The head of a disinfection robot rides on a lifting column, and this cover forms its underside, from the neck up to a light ring. With the column's top plate (radius 100 mm) as height zero, three M5 threads lie under it at 86 mm radius, 120° apart, four posts stand on it at 45 mm radius with cables between them, and the light ring, 418 mm outside and 3 mm thick, begins at 123. When the head is down, the neck sits in a deck hole of 208 mm whose face is at height 10, inside a rim that reaches 22 at 180 to 196 mm radius; fingers need space above that rim, and a caught hand lifts the head by this cover with up to 70 N. A rubber wiper in the hole bears on the neck at height 15; its lip is 198 mm across when free. Four 24 GHz radars inside must see out through it, lamps in the column shine UV-C on it from below, it is wiped with peroxide, and 300 are needed a year.

Radar has to pass, so metal is out. ABS with a 3 mm wall lets the beams through and stands on the column without a frame of its own. It is vacuum formed upside down, and the floor is then routed open. UV-C makes bare ABS brittle, so the outside is painted white, with a paint free of metal flakes.

The floor, 99 mm in radius, lies on the top plate. Three 5.5 mm holes take the screws; a 120 mm opening spares posts and cables. The neck widens only from 99 to about 100 mm over its first 15 mm of height, so it enters the 208 mm hole and spreads the wiper's lip by only about 1 mm all round, and that slope of about 4° also releases the form.

Above the neck the wall flares at 34° to 208 mm, with a large R55 in the corner, and ends in a short upright lip of 209 mm radius under the light ring. Over the deck's rim this leaves about 75 mm for a hand, and a lifting hand meets a smooth slope without an edge.

The model, in FreeCAD:

```python
"""Funnel. Heights count from the ground, with the head down: the column's top plate lies at NECK_Z, 1156."""

import math
import FreeCAD as App
import Part
from FreeCAD import Vector

WALL = 3
BASE_R = 282
MAST_R = 100
HEAD_R, NECK_Z, RING_Z = 209, 1156, (1279, 1311)
FUNNEL = [(0, NECK_Z), (MAST_R - 1, NECK_Z, 5), (102, 1198, 55), (208, 1269, 9), (HEAD_R, RING_Z[0])]
CLEAR = {3: 3.4, 4: 4.5, 5: 5.5, 6: 6.6, 8: 9}  # ISO 273, medium
PORTS = (60, 180, 300)
PORT_R = 86
FUNNEL_HOLE = 120


def polar(r, bearing):
    return r * math.sin(math.radians(bearing)), -r * math.cos(math.radians(bearing))


def corners(points):
    """The lines and arcs of a closed outline."""
    spots, bends = [Vector(p[0], p[1], 0) for p in points], []
    for k, here in enumerate(spots):
        if len(points[k]) < 3 or not points[k][2]:
            bends.append([here])
            continue
        back, on = (spots[k - 1] - here).normalize(), (spots[(k + 1) % len(spots)] - here).normalize()
        half, r = back.getAngle(on) / 2, points[k][2]
        reach = r / math.tan(half)
        bends.append([here + back * reach, here + (back + on).normalize() * (r / math.sin(half) - r), here + on * reach])
    edges = []
    for bend, following in zip(bends, bends[1:] + bends[:1]):
        if len(bend) == 3:
            edges.append(Part.Arc(*bend).toShape())
        if (bend[-1] - following[0]).Length > 1e-6:
            edges.append(Part.LineSegment(bend[-1], following[0]).toShape())
    return edges


def outline(points):
    return Part.Face(Part.Wire(corners(points)))


def parallel(points, gap):
    """The open line that runs a gap to the left of the given one."""
    spots, shifted_points = [Vector(p[0], p[1], 0) for p in points], []
    ways = [(b - a).normalize() for a, b in zip(spots, spots[1:])]
    for point, spot, a, b in zip(points, spots, ways[:1] + ways, ways + ways[-1:]):
        shifted = spot + Vector(-(a + b).y, (a + b).x, 0) * (gap / (1 + a.dot(b)))
        shifted_points.append((shifted.x, shifted.y, *(r - gap * math.copysign(1, a.cross(b).z) for r in point[2:])))
    return shifted_points


def strip(points, thickness):
    """The section of a wall that lies to the left of a line."""
    return outline(list(points) + parallel(points, thickness)[::-1])


def run_on(points, start=10, end=10):
    """The same line, made longer at its ends."""
    def past(a, b, length):
        a, b = Vector(a[0], a[1], 0), Vector(b[0], b[1], 0)
        spot = a + (a - b).normalize() * length
        return spot.x, spot.y
    return [past(points[0], points[1], start), *points[1:-1], past(points[-1], points[-2], end)]


def between(shape, low, high):
    """Trims a shape to two heights."""
    return shape.common(Part.makeBox(4 * BASE_R, 4 * BASE_R, high - low, Vector(-2 * BASE_R, -2 * BASE_R, low)))


def drill(shape, places, d, depth):
    """Holes in a shape, from each place down."""
    return shape.cut([Part.makeCylinder(d / 2, depth, Vector(x, y, z - depth)) for x, y, z in places])


COLUMN_PORTS = [polar(PORT_R, a) for a in PORTS]

section = strip(run_on(FUNNEL, 0, 5), WALL)
section.rotate(Vector(0, 0, 0), Vector(1, 0, 0), 90)
funnel = Part.makeSolid(section.revolve(Vector(0, 0, 0), Vector(0, 0, 1), 360).Shells[0])
funnel = between(funnel, NECK_Z - 1, RING_Z[0])
funnel = drill(funnel, [(0, 0, NECK_Z + WALL)], FUNNEL_HOLE, WALL)
funnel = drill(funnel, [(*p, NECK_Z + WALL) for p in COLUMN_PORTS], CLEAR[5], WALL)

result = funnel
Part.show(result)
```
